Pupils handle this robot car, so its lithium pouch cell must be shut in under the deck, out of reach without a tool. Datum: the deck's underside, midway between the wheels; y to the rear, mm.

- Cell 34 × 43 × 6, centre at (0, −23.7), its top 1.4 below the deck under a foam pad.
- Five leads leave its rear end and go up through a 13 × 5.5 window centred at (−6, 6.2).
- The deck, 1.6 thick, has 2.4 holes at (±20.5, −29.4) and (−8, 12.6), and 1.6 holes at (±18.2, 0).
- Screw heads, 4 across, lie under the deck at (±25.3, ±9.5).
- Four soldered pins of the motor sockets stand 1 out of the deck's underside at (±6.6, ±0.6).
- The floor is 14.9 below the deck; keep 5 free.
- Production: 5,000 a year.

An open-topped box that the deck itself closes needs no lid. It is injection moulded in ABS with 1.6 mm walls, drafted 1° outside and half that inside.

The room is 34.8 mm wide and 7.4 mm deep, which gives the cell 0.4 mm a side and the foam its 1.4 mm. With the floor the tray hangs 9 mm down, 5.9 mm above the ground. Inside, two ribs reach 6 mm in from the side walls and stop the cell 0.4 mm behind its end. Behind them 10 mm stays free for the leads to turn up into the window; the motor sockets' pins take the top 1 mm there and leave 6.4 mm below them, so the leads must be laid under the pins, not against them.

Two 1.5 mm pegs on the side walls locate the tray. Three ears, 7 mm high with 1.7 mm pilots, take 2.2 × 8 tapping screws driven from above; 6.4 mm of each screw enters the plastic. The ears stay clear of the neighbouring screw heads.

CAD program (build123d, mm):

```python
"""Cell tray. Shuts the cell and its leads in under the board; its rim is at z = 0."""

from build123d import *

ON = (Align.CENTER, Align.CENTER, Align.MIN)
DRAFT = 1
WINDOW_AT, WINDOW = (-6, 6.2), (13, 5.5)  # passes the cell's plug
PEG_D = 1.5
PEG_L = 1.3
LEAD_IN = 0.3
CELL, CELL_Y = (34, 43, 6), -23.7
CELL_GAP, CELL_PLAY = 1.4, 0.4  # the foam pad is squeezed to the gap, and leaves the cell room to swell
TRAY_WALL, TRAY_RIB, TRAY_RIB_L, TRAY_EAR_R, TRAY_EAR_H, TRAY_PILOT = 1.6, 1, 6, 2.5, 7, 1.7
TRAY_W, TRAY_DEPTH = CELL[0] + 2 * CELL_PLAY, CELL[2] + CELL_GAP
TRAY_FRONT, TRAY_BACK = CELL_Y - CELL[1] / 2 - CELL_PLAY, WINDOW_AT[1] + WINDOW[1] / 2 + CELL_PLAY
TRAY_SCREW_AT = [(20.5, -29.4), (-20.5, -29.4), (-8, 12.6)]
TRAY_PEG_AT = [(s * (TRAY_W + TRAY_WALL) / 2, 0) for s in (1, -1)]


def locating_peg():
    with BuildPart() as peg:
        Cylinder(PEG_D / 2, PEG_L, align=ON)
        chamfer(peg.edges().group_by(Axis.Z)[-1], LEAD_IN)
    return peg.part


middle, length = (TRAY_FRONT + TRAY_BACK) / 2, TRAY_BACK - TRAY_FRONT
(side_x, side_y), _, (rear_x, rear_y) = TRAY_SCREW_AT
with BuildPart() as tray:
    with BuildSketch():
        with Locations((0, middle)):
            RectangleRounded(TRAY_W + 2 * TRAY_WALL, length + 2 * TRAY_WALL, TRAY_WALL + 0.8)
    extrude(amount=-TRAY_DEPTH - TRAY_WALL, taper=DRAFT)
    fillet(tray.edges().group_by(Axis.Z)[0], TRAY_WALL)
    with BuildSketch():
        with Locations((0, side_y)):
            SlotCenterToCenter(2 * side_x, 2 * TRAY_EAR_R)
        with Locations((rear_x, TRAY_BACK)):
            SlotCenterToCenter(2 * (rear_y - TRAY_BACK), 2 * TRAY_EAR_R, rotation=90)
    extrude(amount=-TRAY_EAR_H, taper=DRAFT)
    # Two ribs stop the cell short of the room for its leads
    with BuildSketch() as room:
        with Locations((0, middle)):
            Rectangle(TRAY_W, length)
        with Locations((0, 2 * CELL_Y - TRAY_FRONT + TRAY_RIB / 2)), GridLocations(TRAY_W, 0, 2, 1):
            Rectangle(2 * TRAY_RIB_L, TRAY_RIB, mode=Mode.SUBTRACT)
        fillet([v for v in room.vertices() if abs(v.X) > TRAY_W / 2 - 0.01], 0.8)
    extrude(amount=-TRAY_DEPTH, taper=DRAFT / 2, mode=Mode.SUBTRACT)
    fillet(tray.edges().filter_by_position(Axis.Z, -TRAY_DEPTH - 0.01, -TRAY_DEPTH + 0.01), CELL_PLAY)
    with Locations(*TRAY_SCREW_AT):
        CounterSinkHole(TRAY_PILOT / 2, TRAY_PILOT / 2 + LEAD_IN, TRAY_EAR_H, 90)
    with Locations(*TRAY_PEG_AT):
        add(locating_peg())

result = tray.part
```
